Please design the fixed counter-face of a spring-applied holding brake in a servo motor, 20,000 a year.

A friction ring, 32.5 mm inside and 38.5 mm outside, is pressed against its front face with 168 N and passes up to 0.95 N m into it. Take that face as zero, positive rearward, and the shaft's axis as centre.

Three tubular spacers, 4.8 mm outside, end at zero. They stand at 22.4 mm radius, 120° apart, and M3 cap screws with 5.5 mm heads pass through them from the rear. The heads may not reach beyond 6 mm. The housing round the brake is 51.5 mm across here. A fixed bearing boss, 30.3 mm in diameter, comes forward to 0.95 mm.

The air is dry but may condense after a cold night, and the brake must not stick.

The bore has little choice. It must clear the 30.3 mm boss and still back the whole friction ring from 32.5 mm, so it is 32 mm. The outside is 50.5 mm, which leaves 0.5 mm a side to the housing.

The ring presses inside the circle of screws, so the plate bends between them. As a ring on three supports it sees about 0.4 x 26.7 N x 20.6 mm = 220 N mm. Across a screw hole the section is 5.85 x 2.3 mm, which gives roughly 43 MPa: low for mild steel. With the 3 mm screw heads, the stack ends at 5.3 mm.

The plate is blanked from DC01, and three 3.4 mm holes are drilled in a jig. Both faces are then ground, because a bowed face would eat into the brake's small gap. Nickel plating keeps rust from binding the lining to the steel. The torque is no concern: 950 / (3 x 22.4) = 14 N a screw.

The model, in FreeCAD:

```python
"""Brake plate."""

import math

import FreeCAD as App
import Part
from FreeCAD import Vector

POLE_R = 22.4
SPACER_ANGLE = 60
BRAKE_HOLE = 3.4
FIXED_PLATE_D, FIXED_PLATE_T, FIXED_PLATE_BORE = 50.5, 2.3, 32


def make_ring(bore, outside, height):
    """A plain ring that stands on z = 0."""
    ring = Part.makeCylinder(outside / 2, height)
    return ring.cut(Part.makeCylinder(bore / 2, height + 2, Vector(0, 0, -1)))


plate = make_ring(FIXED_PLATE_BORE, FIXED_PLATE_D, FIXED_PLATE_T)
for i in range(3):
    angle = math.radians(SPACER_ANGLE + i * 120)
    position = Vector(POLE_R * math.cos(angle), POLE_R * math.sin(angle), -1)
    plate = plate.cut(Part.makeCylinder(BRAKE_HOLE / 2, FIXED_PLATE_T + 2, position))

result = plate
Part.show(result)
```
